A benchtop centrifuge needs an upper case that sheds spills and takes disinfectant; 300 are made a year, and any mould must be two-part, without slides. Measured from the spindle axis at bench level, with x rearward, a sprung 90 mm well rises through it under a 160 mm cap whose underside is 309 high; a sponge collar, 138 across and 10 thick, must be squeezed to 7.5 below that cap. Three 14 mm bushes sit at x 184, y 0 and ±34, above a motor plate whose top is 294 high, screwed at x 168 and 200, y ±70. Steel rails meet the case at y ±107: 274 high at x 30, and 290 at x 246 and 278. A 41 mm sensor head sits at x 108, 323 high, and a 52 mm wide screen bracket with cables rises near x 284. The front is screwed to the floor 28 high at y ±80. Two M3 screws at x 277, y ±48 hold the deck down on the screen bracket, whose top is 288 high there. The sensor head is screwed on from below at y ±14, and its two eye hoods rise through the case at x 98.2 and 117.8. Two stopcock holders are screwed on at x 175 and 193, y ±17; two pegs that key the tubing kit enter at x 173, y 52 and at x 204, y 40. An M8 pressure port sits at x 122, y 74, 305 high. The side panels end at a seam that is 270 high at x 0 and rises 4° rearward; from x 73 to 228 a hand grip on each side reaches 9 above it. The three motors weigh 0.6 kg and turn with 0.6 N m each.

The case needs many seats at set heights and a surface that drains, so it is injection moulded in ABS V0 with a 3.5 mm wall. The deck is a shallow dome of 1,000 mm radius. The column's mouth forms a cup with its floor at 301.5, which leaves the collar its 7.5 mm. A 4 mm weep hole starts 0.2 mm above that floor and drains it. The column ends at 307, so the sprung cap has 2 mm of room.

Bosses 10 mm across take M4 inserts for the rails and motor plate. A rim about 4 mm high round the bracket's opening keeps deck spills out.

The outer walls have at least 0.6° of draft, and the side openings run down to the lower edge, so the mould needs no slides. The bush bores, front screw holes and weep hole are drilled afterwards.

The model, in CadQuery:

```python
"""Top shell."""

import math
import cadquery as cq

SIDES = (-1, 1)
CLEAR = {2.5: 2.9, 3: 3.4, 4: 4.5, 5: 5.5, 6: 6.6}  # clearance holes
WALL, DRAFT = 3.5, 0.6
DECK_X, DECK_Z, DECK_R = 220, 311.5, 1000  # the deck is a shallow dome with its summit here
HALF_W, REAR_X, SHELL_BOTTOM = 125.5, 303, 20
FRONT_X, FRONT_LEAN, SHOULDER_R, EDGE_R = -80.5, 6.6, 28, 4.5  # the front meets the bench at FRONT_X
LIP_X, LIP_OUT = (35, 150, 265), 5  # the deck's edge swells out over the grips
COLUMN_R, COLUMN_TOP, COLUMN_BLEND, COLUMN_MOUTH = 79.5, 307, 9, 136
CUP_Z, CUP_HOLE = 301.5, 124  # the column's mouth is a cup for the collar round the well
WEEP_ANGLE, WEEP_D = -142, 4  # the hole under the cap's seam drains that cup
SEAM_Z = 270
SEAM_SLOPE = 4
FRONT_STRIP = 10.5
SEAM_R = 21
GRIP_X = (73, 228)
GRIP_RISE = 4
GRIP_T = 5
GRIP_RAMP = 3
SENSOR_X, SENSOR_BOSS_D, SENSOR_Z, SENSOR_BLEND = 108, 46, 323, 3
SENSOR_SCREWS = [(0, -14), (0, 14)]
VALVE_X, VALVE_PITCH = 184, 34
VALVES = [(VALVE_X, k * VALVE_PITCH) for k in (-1, 0, 1)]
PAD_X, PAD_SIZE, PAD_Z = 191, (50, 122), 313
PAD_HOLES, PAD_HOLE = [(173, 52), (204, 40)], (3, 2)  # for the pegs that key the kit
TUBE_GROOVES = [((156, 0), 20, 0), ((159, VALVE_PITCH), 14, 0), ((VALVE_X, 77), 32, 90)]  # middle, length, direction
HOLDER_SCREWS = [(VALVE_X + dx, s * VALVE_PITCH / 2) for s in SIDES for dx in (-9, 9)]
PORT_AT, PORT_Z = (122, 74), 305
RAIL_BOSSES = [(30, 274), (246, 290), (278, 290)]  # x, height of the seat
RAIL_BOSS_Y = 107
VALVE_BOSSES = [(VALVE_X + dx, s * 70) for dx in (-16, 16) for s in SIDES]
VALVE_PLATE_Z = 292
DECK_SCREWS = [(277, s * 48) for s in SIDES]
DECK_SCREW_Z = 304
NECK_WAY_X, NECK_WAY_L, UPSTAND_Z, UPSTAND_T = 284.5, 17, 313.5, 1.5  # the opening under the screen's neck, and the rim round it
FRONT_SCREW_Y, FRONT_SCREW_Z = 80, 28
TONGUE_HALF = 26
SHEET = 2  # thickness of the rails' steel; the screen bracket lies under it
BUSH_D = 14
EYE_X = 9.8
EYE_Y = 6.5
HOOD_POST = 7


def polar(radius, angle, centre=(0, 0)):
    return (centre[0] + radius * math.cos(math.radians(angle)), centre[1] + radius * math.sin(math.radians(angle)))


def tan(angle):
    return math.tan(math.radians(angle))


def front_x(z):
    return FRONT_X + z * tan(FRONT_LEAN)


def seam_z(x):
    return SEAM_Z + x * tan(SEAM_SLOPE)


def deck_z(x, y):
    return DECK_Z - DECK_R + math.sqrt(DECK_R ** 2 - (x - DECK_X) ** 2 - y ** 2)


FRONT = cq.Plane((FRONT_X, 0, 0), (0, -1, 0), (-1, 0, tan(FRONT_LEAN)))


def post(at, d, z0, z1, draft=0.0):
    """A round boss or hole at each point, d across at z0 and widening toward z1 by the draft."""
    height = abs(z1 - z0)
    far = d / 2 + height * tan(draft)
    low, high = (d / 2, far) if z1 > z0 else (far, d / 2)
    feet = [cq.Vector(x, y, min(z0, z1)) for x, y in at]
    if draft:
        solids = [cq.Solid.makeCone(low, high, height, foot) for foot in feet]
    else:
        solids = [cq.Solid.makeCylinder(d / 2, height, foot) for foot in feet]
    return cq.Workplane().newObject(solids)


ORIGIN = [(0, 0)]


def facing(point, way):
    """A place whose z axis points that way: a screw's head lies on that side."""
    return cq.Plane(point, normal=way)


def drill(place, d, depth):
    return cq.Workplane(place).circle(d / 2).extrude(-depth)


FRONT_SCREWS = [facing((front_x(FRONT_SCREW_Z), s * FRONT_SCREW_Y, FRONT_SCREW_Z), FRONT.zDir) for s in SIDES]
WEEP_HOLE = facing((*polar(COLUMN_R + 0.5, WEEP_ANGLE), CUP_Z + WEEP_D / 2 + 0.2), (*polar(1, WEEP_ANGLE), 0))
WEEP_L, SPOUT_D = WALL + 2, 9
SPOUT = polar(COLUMN_R - WALL - SPOUT_D / 2, WEEP_ANGLE)  # a bay of the cup that reaches the weep hole


def rounded(length, width, radius):
    return cq.Sketch().rect(length, width).vertices().fillet(radius)


def deck_plan(z, inset):
    """The case seen from above, at height z."""
    grow = (300 - z) * tan(DRAFT) - inset
    y, rear = HALF_W + grow, REAR_X + grow
    r = EDGE_R + 1.5 - inset
    return (
        cq.Workplane(origin=(0, 0, z))
        .moveTo(-120, -y)
        .lineTo(LIP_X[0], -y)
        .spline([(LIP_X[1], -y - LIP_OUT), (LIP_X[2], -y)], tangents=[(1, 0), (1, 0)], includeCurrent=True)
        .lineTo(rear - r, -y)
        .tangentArcPoint((rear, -y + r), relative=False)
        .lineTo(rear, y - r)
        .tangentArcPoint((rear - r, y), relative=False)
        .lineTo(LIP_X[2], y)
        .spline([(LIP_X[1], y + LIP_OUT), (LIP_X[0], y)], tangents=[(-1, 0), (-1, 0)], includeCurrent=True)
        .lineTo(-120, y)
        .close()
        .val()
    )


def case_body(inset):
    """The solid case, inset from its skin: dome, leaning front, shoulder, column, sensor boss and valve pad."""
    dome = (
        cq.Workplane()
        .sphere(DECK_R - inset)
        .rotate((0, 0, 0), (1, 0, 0), 90)
        .translate((DECK_X, 0, DECK_Z - DECK_R))
    )
    ahead = cq.Workplane(FRONT).workplane(offset=-inset).rect(1000, 1000).extrude(200)
    body = (
        cq.Workplane(obj=cq.Solid.makeLoft([deck_plan(-20, inset), deck_plan(330, inset)], True))
        .intersect(dome)
        .cut(ahead)
    )
    body = body.edges(cq.selectors.NearestToPointSelector((-50, 0, 285))).fillet(SHOULDER_R - inset)

    skin = body.faces().filter(lambda f: f.normalAt().z > 0.05).vals()
    edges = [e for f in skin for e in f.Edges()]
    rim = [e for e in edges if sum(e.isSame(g) for g in edges) == 1 and e.Center().z > 0]
    body = body.newObject(rim).fillet(EDGE_R - inset)

    body = body.union(post(ORIGIN, 2 * (COLUMN_R - inset - 32 * tan(DRAFT)), COLUMN_TOP + 32, -20, DRAFT))
    column = max(body.faces("%CONE").vals(), key=lambda f: f.Area())
    foot = [e for e in column.Edges() if -19 < e.Center().z and e.BoundingBox().zmax < 330]
    body = body.newObject(foot).fillet(COLUMN_BLEND + inset)
    body = body.cut(post(ORIGIN, 2 * COLUMN_R + 24, COLUMN_TOP - inset, 345))
    body = body.cut(
        cq.Workplane(origin=(100, 0, -30)).box(500, 300, SHELL_BOTTOM - 2 * inset + 30, centered=(True, True, False))
    )

    body = body.union(post([(SENSOR_X, 0)], SENSOR_BOSS_D - 1.5 - 2 * inset, SENSOR_Z - inset, 290, 2))
    boss = body.faces("%CONE").faces(cq.selectors.NearestToPointSelector((SENSOR_X, 0, SENSOR_Z))).val()
    foot = [e for e in boss.Edges() if e.BoundingBox().zmax < DECK_Z]
    body = body.newObject(foot).fillet(SENSOR_BLEND + inset)

    pad = rounded(PAD_SIZE[0] - 2 - 2 * inset, PAD_SIZE[1] - 2 - 2 * inset, 6 - inset)
    body = body.union(cq.Workplane(origin=(PAD_X, 0, PAD_Z - inset)).placeSketch(pad).extrude(-10, taper=-15))
    if not inset:
        body = body.edges(">Z").fillet(1.5)
        body = body.union(post([PORT_AT], 15, PORT_Z, PORT_Z - 5, 5))
    return body


def side_outline(gap, top):
    """Corners of the side opening from the top of its front edge, over the grip, to just behind it."""
    x = lambda z: front_x(z) + FRONT_STRIP + gap
    corner = x(seam_z(x(SEAM_Z)) - gap)
    a, b = GRIP_X[0] - 0.5, GRIP_X[1] + 0.5
    return [(corner, seam_z(corner) - gap), (a - GRIP_RAMP, seam_z(a - GRIP_RAMP) - gap), (a, seam_z(a) + top), (b, seam_z(b) + top), (b + GRIP_RAMP, seam_z(b + GRIP_RAMP) - gap)]


def side_opening(rear):
    """The opening for a side panel, from the bench up to the seam and back to x = rear."""
    corners = side_outline(0, GRIP_RISE + GRIP_T + 0.3)
    start = (front_x(0) + FRONT_STRIP, 0)
    return (
        cq.Sketch()
        .polygon([start, (rear, 0), (rear, seam_z(rear)), *corners[::-1], start])
        .vertices(cq.selectors.NearestToPointSelector((*corners[0], 0)))
        .fillet(SEAM_R)
    )


def neck_way(z, grow):
    """The opening in the deck under the screen's neck."""
    way = rounded(NECK_WAY_L + 2 * grow, 2 * (TONGUE_HALF + 2 + grow), 2 + grow)
    return cq.Workplane(origin=(NECK_WAY_X, 0, z)).placeSketch(way)


def cup():
    mouth = post(ORIGIN, COLUMN_MOUTH, CUP_Z, COLUMN_TOP + 1, 2)
    return mouth.union(post([SPOUT], SPOUT_D, CUP_Z, COLUMN_TOP + 1, 2))


def case_outside():
    """The solid case with the cup of its column, and the upstand, tube grooves and recesses of its deck."""
    case = case_body(0).union(neck_way(UPSTAND_Z, UPSTAND_T).extrude(-6, taper=-1))
    for (x, y), length, angle in TUBE_GROOVES:
        groove = cq.Workplane(origin=(x, y, deck_z(x, y) - 1.3)).slot2D(length, 3.5, angle)
        case = case.cut(groove.extrude(2.5, taper=-15))
    return (
        case.cut(post(DECK_SCREWS, 6.2, DECK_SCREW_Z, DECK_Z, 1))
        .cut(post(PAD_HOLES, PAD_HOLE[0], PAD_Z - PAD_HOLE[1], PAD_Z, 1))
        .cut(cup())
    )


def shell_moulding():
    """The top shell as it leaves the mould."""
    shell = case_outside().cut(case_body(WALL))
    side = cq.Workplane("XZ").placeSketch(side_opening(320)).extrude(15, both=True)
    for s in SIDES:
        shell = shell.cut(side.translate((0, s * 125, 0)))
    back = (
        cq.Workplane("XZ")
        .polyline([(280, 0), (320, 0), (320, seam_z(320)), (280, seam_z(280))])
        .close()
        .extrude(120, both=True)
    )
    shell = (
        shell.cut(back)
        .union(post(ORIGIN, COLUMN_MOUTH + 2 * WALL, CUP_Z - WALL, COLUMN_TOP - 2, 2))  # the cup
        .union(post([SPOUT], SPOUT_D + 4, CUP_Z - 3, COLUMN_TOP - 2, 2))
        .cut(cup())
        .cut(post(ORIGIN, CUP_HOLE, CUP_Z, CUP_Z - WALL - 1, 2))
    )
    seats = [(x, s * RAIL_BOSS_Y, z) for x, z in RAIL_BOSSES for s in SIDES] + [(x, y, VALVE_PLATE_Z + 2) for x, y in VALVE_BOSSES]
    for x, y, z in seats:  # bosses for M4 inserts
        shell = shell.union(post([(x, y)], 10, z, deck_z(x, y) - 2, 1))
        shell = shell.cut(post([(x, y)], 5, z, deck_z(x, y) - WALL, -0.55))
    for x, y in DECK_SCREWS:
        shell = shell.union(post([(x, y)], 9, RAIL_BOSSES[1][1] - SHEET, deck_z(x, y) - WALL + 0.5, 1))
    windows = (  # for the two eye hoods
        cq.Workplane(origin=(SENSOR_X, 0, SENSOR_Z))
        .pushPoints([(s * EYE_X, 0) for s in SIDES])
        .slot2D(2 * EYE_Y + HOOD_POST + 0.6, HOOD_POST + 0.6, 90)
        .extrude(-5, taper=-1)
    )
    return (
        shell.cut(post(DECK_SCREWS, 6.2, DECK_SCREW_Z, DECK_Z, 1))
        .cut(post(DECK_SCREWS, CLEAR[3], DECK_SCREW_Z, 280, 0.6))
        .union(post(HOLDER_SCREWS, 6.5, PAD_Z - 9, PAD_Z - 2, 1))
        .cut(post(HOLDER_SCREWS, 2.3, PAD_Z, PAD_Z - 9))
        .union(post([PORT_AT], 17, PORT_Z - 6, PORT_Z - 2.5, 2))
        .cut(post([PORT_AT], 8.3, PORT_Z, PORT_Z - 7, 0.6))
        .cut(post([(SENSOR_X + x, y) for x, y in SENSOR_SCREWS], CLEAR[3], SENSOR_Z, SENSOR_Z - WALL))
        .cut(windows)
        .cut(neck_way(UPSTAND_Z, 0).extrude(-15, taper=-1))
    )


def make_top_shell():
    shell = shell_moulding().cut(post(VALVES, BUSH_D, PAD_Z, PAD_Z - WALL))
    for place in FRONT_SCREWS:
        shell = shell.cut(drill(place, CLEAR[4], WALL))
    return shell.cut(drill(WEEP_HOLE, WEEP_D, WEEP_L))


result = make_top_shell()
```
